The cover of an outdoor meter box is locked by a swinging latch that takes the utility's seal or padlock. Positions are from the latch's pivot, seen from the front.

- The pivot is a 6 mm shoulder on the cover. It leaves 2.3 between cover and rivet head, of which a wave washer needs 0.8.
- A fixed tongue, 1.5 thick, juts from the box with its top face 7 below the pivot. Its slot is 25 wide, centred 33 to the left, and runs from 0.5 behind to 2 in front of the cover's face.
- Behind the latch, the cover ends 12.4 below the pivot.
- Shut, the latch rests on the tongue and passes through the slot. A 9.5 shackle through it must then prevent opening.
- Open, it has turned 110 degrees and leans on a peg 4 across and 0.7 high, 8.2 above and 12.6 right of the pivot.
- One finger works it, in rain and sun, for years.
- 20,000 are needed a year.

A shackle can hold this latch only if it sits below the tongue, where the slot is too narrow for it to follow. So the arm ends in a hook curved at 34 mm radius about the pivot. The hook is 20 wide and sweeps about 21 of the slot's 25.

The 12 mm eye lies 31 degrees round the hook, 34 x sin 31 = 17.5 below the pivot. Its upper edge is then 3 below the tongue, and 4 mm of metal surrounds it. A 9.5 shackle in its middle passes 17.5 - 4.75 - 12.4 = 0.35 under the cover's edge, and can drop 1.25 further.

The arm is 14 wide, so its lower edge lies 7 below the pivot and rests on the tongue. The same half width meets the peg when open.

It is stamped from 1.5 mm stainless 304, which leaves the washer its 0.8 and needs no paint that turning would rub off. The pivot hole is 6.2. A folded ear, 12 wide with 3 mm corner radii, stands forward for the finger.

CAD program (OpenSCAD, mm):

```openscad
/* Latch, with its pivot at the origin and its back on z = 0.
   Shut and seen from the front, x points left and y down. */

$fn = 96;

LATCH_T = 1.5;
LATCH_W = 14;
HOOK_R = 34;
HOOK_W = 20;
HOOK_ARC = 31;
EAR_W = 12;
EAR_H = 12;
EYE_D = 12;  // the eye takes a 9.5 shackle
LATCH_HOLE = 6.2;
EAR = HOOK_W / 2 + 2 * LATCH_T;
EAR_R = 3;  // corners of the ear
eps = 0.01;

// Points of an arc about c, from angle a to angle b.
function arc(r, a, b, c = [0, 0], n = 24) =
    [for (i = [0:n]) c + r * [cos(a + (b - a) * i / n), sin(a + (b - a) * i / n)]];

// Arm and hook.
module latch_outline() {
    hull()
        for (x = [0, HOOK_R])
            translate([x, 0]) circle(d = LATCH_W);

    polygon(concat(
        arc(HOOK_R + HOOK_W / 2, 0, HOOK_ARC),
        arc(HOOK_R - HOOK_W / 2, HOOK_ARC, 0)
    ));
    for (a = [0, HOOK_ARC])
        rotate(a) translate([HOOK_R, 0]) circle(d = HOOK_W);
}

// Section of the ear, a sheet t thick with a bend of inner radius t.
module ear_section(t) {
    bend = [-EAR + 1.5 * t, 2 * t];
    polygon(concat(
        [[-EAR - t / 2, EAR_H + eps]],
        arc(2 * t, 180, 270, bend),
        [[0, 0], [0, t]],
        arc(t, 270, 180, bend),
        [[-EAR + t / 2, EAR_H + eps]]
    ));
}

// Front view of the ear, with its top corners rounded.
module ear_front() {
    hull() {
        for (x = [-1, 1])
            translate([x * (EAR_W / 2 - EAR_R), EAR_H - EAR_R]) circle(EAR_R);
        translate([-EAR_W / 2, -1]) square([EAR_W, 1]);
    }
}

// An ear for the finger.
module ear() {
    intersection() {
        rotate([90, 0, 90])
            linear_extrude(EAR_W + 2 * eps, center = true)
                ear_section(LATCH_T);
        translate([0, eps, 0])
            rotate([90, 0, 0])
                linear_extrude(EAR + LATCH_T)
                    ear_front();
    }
}

module latch() {
    linear_extrude(LATCH_T)
        difference() {
            latch_outline();
            circle(d = LATCH_HOLE);
            rotate(HOOK_ARC) translate([HOOK_R, 0]) circle(d = EYE_D);
        }
    translate([HOOK_R, 0, 0]) ear();
}

latch();
```
